- This is the underside of a cosmetic foot that is pulled over a prosthetic foot spring and worn in a sock and shoe.
- Datum: underside of the spring's sole strip, on the ankle axis.
- Sole strip: 0.8 mm thick, 48 mm wide at both ends, corners of 12 mm radius, from 62 mm behind to 150 mm in front. A split 3 mm wide runs 46.5 mm back from its front end. The tread must hold both ends and let go for service.
- On the strip lie a rubber wedge, 40 mm wide and from 35 to 57 mm behind, and a spring leaf, 48 mm wide, that ends 140 mm in front. The tread's lips must stay clear of both.
- Two screw heads, 7.6 mm across and 2.2 mm high, stand under the strip 127 mm in front, 23 mm apart.
- Upper shell: bonded on 6 mm above the datum. Its outline is 268 mm long and 92 mm wide, with five toes.
- The shoe's insole is 4 mm below the datum, with a 1 mm sock between.
- Load: 1,766 N from strip to shoe at push-off.
- Sweat and rain must drain. 1,500 a year.

The sole has to stretch over the strip's ends and then bear push-off without being crushed, so it is solid TPU of 80 Shore A, injection moulded. Between strip and sock there are 3 mm, and the floor fills them. Two 9 mm holes through it clear the screw heads.

Each end of the strip lies in a pocket with 0.2 mm of play, under a lip 23 mm wide and 4 mm thick. The lip covers 7 mm of the strip at the toe and 4 mm at the heel, so the heel is the end to lever on last and off first. Under each lip a slot goes through the floor. The mould reaches through it to form the lip, which saves a slide, and afterwards it drains water. Most leaves at the toe, through the strip's split; at the heel the strip covers the slot all but the 0.2 mm of play.

The rim stands 6 mm above the strip's underside and gives the upper shell its bonding face. Four of the toes are cored 4.5 mm deep from above, to avoid thick lumps that would sink as they cool; the smallest toe, 14 mm wide, stays solid. At the rim's height, the blocks beside the toe pocket and round the heel pocket would be thicker lumps still, 9 mm high and up to 31 mm wide, three times as thick as the floor. So they end 2 mm over the pockets' floor. That leaves them 5 mm thick, still holds the 0.8 mm strip sideways and lets water run off onto it. Round them only the rim, 4 mm wide, keeps its full height, and behind each lip a 4 mm wall rises to the lip's top. Water also gets into the four toe cores at their rear ends and would stand there, so each has a 3 mm drain hole through its floor.

The part in FreeCAD (millimetres):

```python
"""Shell tread. The origin is on the ankle axis, 24 mm below the brief's datum; z points up, the toes point to -y and the inner side is -x."""

import math

import FreeCAD as App
import Part
from FreeCAD import Vector

SIDES = (1, -1)


def sin(degrees):
    return math.sin(math.radians(degrees))


def cos(degrees):
    return math.cos(math.radians(degrees))


def tan(degrees):
    return math.tan(math.radians(degrees))


INSOLE_Z, SOCK_T, SHELL_FLOOR, SHELL_SEAM, SHELL_TOP, SHELL_INSET, SHELL_WALL = 20, 1, 24, 30, 118, 3.6, 4
LEAF_W = 48
LEAF_CORNER = 12
BASE_T = 0.8
TOE_BOLT = (11.5, -127)
TOE_BOLT_WAY_D = 9
BASE_LEAF = (62, -150)  # heel, tip
HEEL_POCKET, TOE_POCKET, POCKET_PLAY, LIP_T, LIP_W, LIP_ROOT = (40, 58), (-130, -143), 0.2, 4, 23, 4.5  # the root is the wall behind each lip, 4 mm thick at half its height
LEDGE_H = 2  # the blocks round the pockets end this far over the pockets' floor
LIPS = [(HEEL_POCKET[1], BASE_LEAF[0] + POCKET_PLAY), (TOE_POCKET[1], BASE_LEAF[1] - POCKET_PLAY)]  # edge, root; a drain slot under each lets the mould form it
TOE_CORING = (2.5, 4.5, -156)  # the tread's toes are cored out from above: wall, depth, rear end
TOE_DRAIN_D = 3
LAST = [(-215, -60, 31), (-140, -59, 40), (-100, -55, 39), (-60, -44, 36), (-15, -37, 38), (30, -39, 39), (95, -43, 36)]  # y, inner side, outer side
HEEL_ROUND = 38
SHELL_ROWS = [(INSOLE_Z, -165, 79, 30, 0.93), (SHELL_SEAM, -168, 82, 30, 1)]  # z, toe, heel, toe round, width
TOES = [(-34, -184, 9.5), (-17, -190, 8.5), (-2, -187, 8), (11.5, -178, 7.5), (23, -165, 7)]  # x, tip, radius


def rounded_box(place, w, length, r):
    """A level rectangular wire with rounded corners, centred on place."""
    corners = []
    for k, (x, y) in enumerate(((1, 1), (-1, 1), (-1, -1), (1, -1))):
        middle = place + Vector(x * (w / 2 - r), y * (length / 2 - r), 0)
        corners.append([middle + Vector(r * cos(a), r * sin(a), 0) for a in (90 * k, 90 * k + 45, 90 * k + 90)])
    edges = []
    for a, b in zip(corners, corners[1:] + corners[:1]):
        edges += [Part.Arc(*a).toShape(), Part.makeLine(a[2], b[0])]
    return Part.Wire(edges)


def drafted_box(place, w, length, r, h, draft):
    """A rounded box from place up or down by h, narrowing by the draft."""
    inset = abs(h) * tan(draft)
    end = rounded_box(place + Vector(0, 0, h), w - 2 * inset, length - 2 * inset, r - inset)
    return Part.makeLoft([rounded_box(place, w, length, r), end], True, True)


def peg(place, d, h, draft):
    """A round hole down from place, d across at the top and narrowing by the draft."""
    return Part.makeCone(d / 2, d / 2 - h * tan(draft), h, place, Vector(0, 0, -1))


def between(rows, at):
    """A table's values at any station, on curves that never overshoot its rows."""
    k = min(max(sum(r[0] <= at for r in rows) - 1, 0), len(rows) - 2)
    rates = [[(v - u) / (b[0] - a[0]) for u, v in zip(a[1:], b[1:])] for a, b in zip(rows, rows[1:])]
    slopes = [rates[0], *([2 * p * q / (p + q) if p * q > 0 else 0 for p, q in zip(a, b)] for a, b in zip(rates, rates[1:])), rates[-1]]
    h = rows[k + 1][0] - rows[k][0]
    t = (at - rows[k][0]) / h
    return [(1 + 2 * t) * (1 - t) ** 2 * a + t * (1 - t) ** 2 * h * p + t * t * (3 - 2 * t) * b + t * t * (t - 1) * h * q
            for a, b, p, q in zip(rows[k][1:], rows[k + 1][1:], slopes[k], slopes[k + 1])]


def grown(rows, z, grow, ways):
    """The row at z with its first columns moved outward, square to the surface; ways says which way is out."""
    low, row, high = (between(rows, z + dz) for dz in (-2, 0, 2))
    return [v + way * grow * math.hypot(1, (b - a) / 4) for a, v, b, way in zip(low, row, high, ways)] + row[len(ways):]


def spline(points, start, end):
    """A cubic spline through points at parameters 0, 1, 2..., with exactly these derivatives at its ends."""
    n = len(points) - 1
    factors, parts = [0], [start]
    for k in range(1, n):
        factors.append(1 / (4 - factors[-1]))
        parts.append(((points[k + 1] - points[k - 1]) * 3 - parts[-1]) * factors[-1])
    slopes = [end]
    for factor, part in zip(factors[::-1], parts[::-1]):
        slopes.append(part - slopes[-1] * factor)
    slopes = slopes[::-1]
    poles = [points[0], points[0] + start * (1 / 3)]
    poles += [points[k] * 2 - points[k + 1] + (slopes[k] * 2 + slopes[k + 1]) * (1 / 3) for k in range(1, n)]
    poles += [points[n] - end * (1 / 3), points[n]]
    curve = Part.BSplineCurve()
    curve.buildFromPolesMultsKnots(poles, [4] + [1] * (n - 1) + [4], [float(k) for k in range(n + 1)], False, 3)
    return curve.toShape()


def section(point, count):
    """A closed outline of two splines through point(0 to 360 degrees), with its points at even steps."""
    edges = []
    for start in (0, 180):
        fine = [point(start + k / 2) for k in range(361)]
        run = [0]
        for a, b in zip(fine, fine[1:]):
            run.append(run[-1] + a.distanceToPoint(b))
        step = run[-1] / count
        points = [fine[0]]
        for k in range(1, count):
            s = step * k
            i = sum(r <= s for r in run) - 1
            points.append(fine[i] + (fine[i + 1] - fine[i]) * ((s - run[i]) / (run[i + 1] - run[i])))
        points.append(fine[-1])
        ways = [(b - a).normalize() * step for a, b in (fine[:2], fine[-2:])]
        edges.append(spline(points, *ways))
    return Part.Wire(edges)


def steps(a, b, count):
    return [a + (b - a) * k / count for k in range(count + 1)]


def foot_section(rows, z, grow):
    toe, heel, toe_round, width = grown(rows, z, grow, (-1, 1))

    def point(t):
        y = (toe + heel) / 2 + (heel - toe) / 2 * sin(t)
        inner, outer = between(LAST, y)
        end = max((toe + toe_round + grow - y) / (toe_round + grow), (y - heel + HEEL_ROUND + grow) / (HEEL_ROUND + grow), 0)
        x = width * (inner + outer) / 2 + math.copysign((width * (outer - inner) / 2 + grow) * math.sqrt(max(0, 1 - end * end)), cos(t))
        return Vector(x, y, z)
    return section(point, 16)


def foot_skin(grow, z0, z1, count):
    return Part.makeLoft([foot_section(SHELL_ROWS, z, grow) for z in steps(z0, z1, count)], True, False, False, 8)


def toes(z0):
    """The lower halves of round-ended toes, cut level at z0."""
    above = Part.makeBox(200, 200, 50, Vector(-100, -200, z0))
    row = []
    for x, tip, r in TOES:
        rear, front = tip + r + 36, tip + r
        a, b, c, d = (Vector(x, rear, SHELL_SEAM), Vector(x + r, rear, SHELL_SEAM), Vector(x + r, front, SHELL_SEAM), Vector(x, tip, SHELL_SEAM))
        middle = Vector(x + r * cos(45), front - r * sin(45), SHELL_SEAM)
        profile = Part.Wire([Part.makeLine(a, b), Part.makeLine(b, c), Part.Arc(c, middle, d).toShape(), Part.makeLine(d, a)])
        row.append(Part.Face(profile).revolve(a, Vector(0, 1, 0), 180).common(above))
    return row


def drain_slots():
    return [Part.makeBox(LIP_W, max(lip) - min(lip), SHELL_FLOOR + BASE_T + POCKET_PLAY, Vector(-LIP_W / 2, min(lip), 0)) for lip in LIPS]


ledge = SHELL_FLOOR + LEDGE_H  # above it, the hollow runs on past both pockets to the rim
corners = [(TOE_POCKET[0], 0), (HEEL_POCKET[0], 0), (HEEL_POCKET[0], ledge), (100, ledge), (100, SHELL_TOP), (-200, SHELL_TOP), (-200, ledge), (TOE_POCKET[0], ledge)]
side = Part.makePolygon([Vector(-150, y, z) for y, z in corners + corners[:1]])
hollow = foot_skin(-SHELL_INSET - SHELL_WALL, SHELL_FLOOR, SHELL_SEAM + 1, 4)
hollow = hollow.common(Part.Face(side).extrude(Vector(300, 0, 0)))

tread = foot_skin(-SHELL_INSET, INSOLE_Z + SOCK_T, SHELL_SEAM, 4)
tread = tread.fuse(toes(INSOLE_Z + SOCK_T)).removeSplitter()
tread = tread.cut(hollow)

heel, tip = BASE_LEAF
leaf_plan = rounded_box(Vector(0, (heel + tip) / 2, SHELL_FLOOR), LEAF_W + 2 * POCKET_PLAY, heel - tip + 2 * POCKET_PLAY, LEAF_CORNER + POCKET_PLAY)
tread = tread.cut(Part.Face(leaf_plan).extrude(Vector(0, 0, SHELL_SEAM - SHELL_FLOOR))).removeSplitter()

for edge, root in LIPS:
    place = Vector(0, (edge + root + math.copysign(LIP_ROOT, root)) / 2, SHELL_FLOOR + BASE_T + POCKET_PLAY)
    tread = tread.fuse(drafted_box(place, LIP_W, abs(root - edge) + LIP_ROOT, 1, LIP_T, 10))
tread = tread.removeSplitter()
for slot in drain_slots():
    tread = tread.cut(slot)

wall, depth, rear = TOE_CORING
for x, tip, r in TOES[:-1]:
    core = Vector(x, (rear + tip + r) / 2, SHELL_SEAM)
    tread = tread.cut(drafted_box(core, 2 * (r - wall), rear - tip - r, wall, -depth, 22))
    tread = tread.cut(peg(core - Vector(0, 0, depth), TOE_DRAIN_D, SHELL_SEAM - depth - INSOLE_Z, 1))  # drains the core
for s in SIDES:
    tread = tread.cut(peg(Vector(s * TOE_BOLT[0], TOE_BOLT[1], SHELL_FLOOR), TOE_BOLT_WAY_D, SHELL_FLOOR - INSOLE_Z, 3))

result = tread.removeSplitter()
Part.show(result)
```
